A camera drone has a guard over its electronics: eight ribs, 45° apart, rise from the hub to a crown. Design the rib. Sizes are outward from the hub's axis and up from the plane of the booms.

- Foot: an M3 screw through the rib's side at 131.5 out, 30 up. The foot's base ends at 24 up.
- Crown: two 2 mm discs of 52 radius, with inner faces at 104 and 118 up. Each has a radial slot 12.15 x 2.15, centred 40 out.
- Battery tray: two M3 screws through the side at (119.9, 62.0) and (95.3, 90.2). Only four ribs carry trays.
- A dome stands inside, on a base of 75 radius, and reaches 95 up.
- Load: 18 N from a battery in a hard landing.
- Outdoors, dry. 960 a year.

Every fixing lies in one plane, so the rib can be a flat profile. I rout it from 2 mm phenolic laminate, which suits the 2.15 mm slots and needs no tooling.

A ring of 105 outer radius and 14 width passes with its middle line through the foot screw and both tray screws, leaving 5.4 mm of material beside each tray hole. It curves well clear of the dome. At the crown it becomes a straight 14 mm bar that fills the gap between the discs. Tabs 10 mm long stand 2 mm up and down into the slots, and end flush with the discs' outer faces. Round reliefs of 2 mm at the tabs' roots let the cutter leave no radius under the discs.

With 18 N at the inner tray hole, 36 mm inboard of the foot screw, the section there sees about 10 MPa. All eight ribs get the tray holes, so there is one part to cut and stock.

The model, in build123d:

```python
"""Arch."""

from math import cos, radians, sin
from build123d import *

SHEET = 2
CLEAR = {2: 2.2, 2.5: 2.7, 3: 3.2, 4: 4.3}
SANDWICH = 28  # between two plates that hold a clamped tube
HALF = SANDWICH / 2
SKIN = HALF + SHEET
CLAMP_R = (64, 131.5)
ARCH_CENTRE, ARCH_R, ARCH_W = (35, 13), 105, 14
ARCH_TRAY_ANGLES = (30, 52)
FOOT_BASE = 8
FOOT_SCREW_Z = 14
CROWN_R = 52
CROWN_Z = 118
CROWN_TAB_R = 40
CROWN_TAB = 10


def polar(radius, angle, centre=(0, 0)):
    return (centre[0] + radius * cos(radians(angle)), centre[1] + radius * sin(radians(angle)))


def mirrored(x, y):
    return [(x, y), (-x, y), (-x, -y), (x, -y)]


ARCH_HOLES = [polar(ARCH_R - ARCH_W / 2, angle, ARCH_CENTRE) for angle in ARCH_TRAY_ANGLES]
CUT = Mode.SUBTRACT


def holes(points, diameter):
    """Round holes in the sketch being drawn."""
    with Locations(*points):
        Circle(diameter / 2, mode=CUT)


foot_z, under_crown = SKIN + FOOT_BASE, CROWN_Z - ARCH_W
tip = CROWN_TAB_R - CROWN_TAB
with BuildPart() as part:
    with BuildSketch():
        with Locations(ARCH_CENTRE):
            Circle(ARCH_R)
            Circle(ARCH_R - ARCH_W, mode=CUT)
        with Locations((CROWN_R + 2, foot_z)):
            Rectangle(ARCH_R, ARCH_R, align=Align.MIN, mode=Mode.INTERSECT)
        with Locations((tip, under_crown)):
            Rectangle(CROWN_R + 2 - tip, ARCH_W, align=Align.MIN)
        with Locations((CROWN_TAB_R, CROWN_Z - ARCH_W / 2)):
            Rectangle(CROWN_TAB, ARCH_W + 2 * SHEET)
            holes(mirrored(CROWN_TAB / 2 + 1, ARCH_W / 2), 2)  # cutter reliefs
        holes(ARCH_HOLES + [(CLAMP_R[1], SKIN + FOOT_SCREW_Z)], CLEAR[3])
    extrude(amount=SHEET)

result = part.part
```
